A fan in our bench chiller sucks air through a finned core in a duct. This is the duct's front wall. The power supply hangs on its front; a shelf behind it carries the core. In the lift test they load it with 25 N and 44 N.

Mm: x back from the case front, y from the middle (service side negative), z from the bench. The wall's front face is x 33.5; fins start at x 36 and fill y −84 to 16.

- Floor (top z 11), 4.8 holes, x/y: 43.5/−70, 43.5/5.
- Deck (underside z 282), same holes: 43.5/−70, 43.5/0.
- Fan plate (face y 57), same holes, x/z: 43.5/70, 43.5/240.

The rest in y/z:

- Shelf, M4 threads: −70/28, 5/28.
- Supply feet: −65/72, 11/72, −65/248, 11/248.
- Hood, y 19–57, z 97–223, bringing 5.5 L/s (estimate) from the supply to the fan; holes 36/87, 36/233.
- Mains cable grommet, 14 hole: −27/25.
- Cable ties: 35/270, 44/250, 24/260.

1,500 yearly.

The supply needs a flat front face, so all folds turn back into the duct. The wall is 1.5 mm 5052 aluminium, laser-cut and folded. Its inner face stands 1 mm from the fins, so little air slips past them.

- **Folds.** A foot runs along the whole 141.5 mm length. Two 20 mm tabs meet the deck and two the fan plate. All hold clinched M4 nuts, because nobody can reach into the closed duct with a spanner. The relief beside the deck tab at y −70 runs out through the wall's edge at y −84.5. With the 4 mm that the other tabs have, it would stop at y −84 and leave a sliver 0.5 mm wide and 4 mm high that could break off into the duct.
- **Studs.** Four for the supply and two for the hood are clinched in, so both are fitted and tightened from the front.
- **Air window.** It is 28 × 118 mm, inside the hood's outline. At 5.5 L/s the air passes at 0.0055 / 0.0033 = 1.7 m/s. It lies at y 21 to 49, between fins and fan, so the supply's warm air doesn't go through the fins.
- **Cable ties.** Each goes round a 4 mm bridge between two small slots, which saves three separate mounts.

The part in CadQuery (millimetres):

```python
"""Front wall."""

import cadquery as cq

REAR, FAR, UP = cq.Vector(1, 0, 0), cq.Vector(0, 1, 0), cq.Vector(0, 0, 1)
DOWN = -UP
BOTH = (-1, 1)
T = 1.5
BEND_R = 1.5
RELIEF = 4
FLANGE = 18
SCREW_IN = 10
M4_HOLE = 4.8
M4_CLINCH = 5.4
HALF = 100
BOTTOM = 8
FLOOR = BOTTOM + 2 * T
CORE_X = 102
DUCT_HALF = 67
GRILLE_DEEP = 14
SHELF_Z = 38
DECK_Z = 282
FAN_Y = 57
CORE_Z = (SHELF_Z + DECK_Z) / 2
WALL_X = CORE_X - (DUCT_HALF + T)
SUPPLY_SIZE, SUPPLY_Y, SUPPLY_HOLES, HOOD_H = (90, 190, 30), -27, (76, 176), 126
HOOD_Y = SUPPLY_Y + SUPPLY_SIZE[0] / 2 + 1, FAN_Y
GROMMET_BORE = 10
GROMMET_WALL = 2

FLANGE_X = WALL_X + SCREW_IN
LOW_TABS, HIGH_TABS, FAN_TABS = (-70, 5), (-70, 0), (CORE_Z - 90, CORE_Z + 80)
FLOOR_SCREWS = [(FLANGE_X, y) for y in LOW_TABS]
SHELF_SCREWS = [(y, SHELF_Z - SCREW_IN) for y in LOW_TABS]
ROOF_SCREWS = [(FLANGE_X, y) for y in HIGH_TABS]
SHROUD_SCREWS = [(FLANGE_X, z) for z in FAN_TABS]
HOOD_STUDS = [((sum(HOOD_Y) - RELIEF) / 2, CORE_Z + s * (HOOD_H / 2 + SCREW_IN)) for s in BOTH]
FRONT_STUDS = [
    (SUPPLY_Y + i * SUPPLY_HOLES[0] / 2, CORE_Z + j * SUPPLY_HOLES[1] / 2) for i in BOTH for j in BOTH
] + HOOD_STUDS
MAINS_GROMMET = (SUPPLY_Y, 25)
BRIDGES = {"bus": (35, 270), "strings": (44, 250), "sensors": (24, 260)}


def flange(wall, corner, out, width, height=FLANGE):
    """Folds a flange between two reliefs; corner is the middle of its outer edge."""
    section = cq.Plane(corner, out, out.cross(REAR))
    relief = (
        cq.Workplane(section)
        .center(0, T / 2)
        .rect(2 * RELIEF, T)
        .extrude(width / 2 + RELIEF, both=True)
    )
    r = BEND_R + T
    strip = (
        cq.Workplane(section)
        .moveTo(-RELIEF, 0)
        .lineTo(-r, 0)
        .tangentArcPoint((0, r), relative=False)
        .lineTo(0, height)
        .lineTo(-T, height)
        .lineTo(-T, r)
        .tangentArcPoint((-r, T), relative=False)
        .lineTo(-RELIEF, T)
        .close()
        .extrude(width / 2, both=True)
    )
    return wall.cut(relief).union(strip)


y0 = GRILLE_DEEP - HALF + T
wall = cq.Workplane("XY", origin=(WALL_X, y0, FLOOR)).box(T, FAN_Y - y0, DECK_Z - FLOOR, centered=False)
wall = flange(wall, (WALL_X, (y0 + FAN_Y) / 2, FLOOR), DOWN, FAN_Y - y0)
wall = wall.cut(
    cq.Workplane("XY", origin=(WALL_X, y0, DECK_Z - RELIEF)).box(T, RELIEF, RELIEF, centered=False)
)  # runs the first deck tab's relief out through the edge
for y in HIGH_TABS:
    wall = flange(wall, (WALL_X, y, DECK_Z), UP, 20)
for z in FAN_TABS:
    wall = flange(wall, (WALL_X, FAN_Y, z), FAR, 20)

# Screw holes in the flanges
wall = (
    wall
    .cut(cq.Workplane("XY", origin=(0, 0, FLOOR)).pushPoints(FLOOR_SCREWS).circle(M4_CLINCH / 2).extrude(2 * T))
    .cut(cq.Workplane("XY", origin=(0, 0, DECK_Z)).pushPoints(ROOF_SCREWS).circle(M4_CLINCH / 2).extrude(-2 * T))
    .cut(cq.Workplane("XZ", origin=(0, FAN_Y, 0)).pushPoints(SHROUD_SCREWS).circle(M4_CLINCH / 2).extrude(2 * T))
)

# Openings in the wall itself
face = cq.Plane.named("YZ", origin=(WALL_X, 0, 0))
wall = (
    wall
    .cut(cq.Workplane(face).pushPoints(SHELF_SCREWS).circle(M4_HOLE / 2).extrude(2 * T))
    .cut(cq.Workplane(face).pushPoints([MAINS_GROMMET]).circle(GROMMET_BORE / 2 + GROMMET_WALL).extrude(2 * T))
    .cut(cq.Workplane(face).pushPoints(FRONT_STUDS).circle(2).extrude(2 * T))
)
hood_y = HOOD_Y[0] + 2, HOOD_Y[1] - 8
wall = wall.cut(
    cq.Workplane(face)
    .center(sum(hood_y) / 2, CORE_Z)
    .rect(hood_y[1] - hood_y[0], HOOD_H - 8)
    .extrude(2 * T)
)  # from the hood to the fan
wall = wall.cut(cq.Workplane(face).center(*BRIDGES["bus"]).rarray(1, 6, 1, 2).rect(5, 2).extrude(2 * T))
for name in ("strings", "sensors"):
    wall = wall.cut(cq.Workplane(face).center(*BRIDGES[name]).rarray(6, 1, 2, 1).rect(2, 5).extrude(2 * T))

result = wall
```
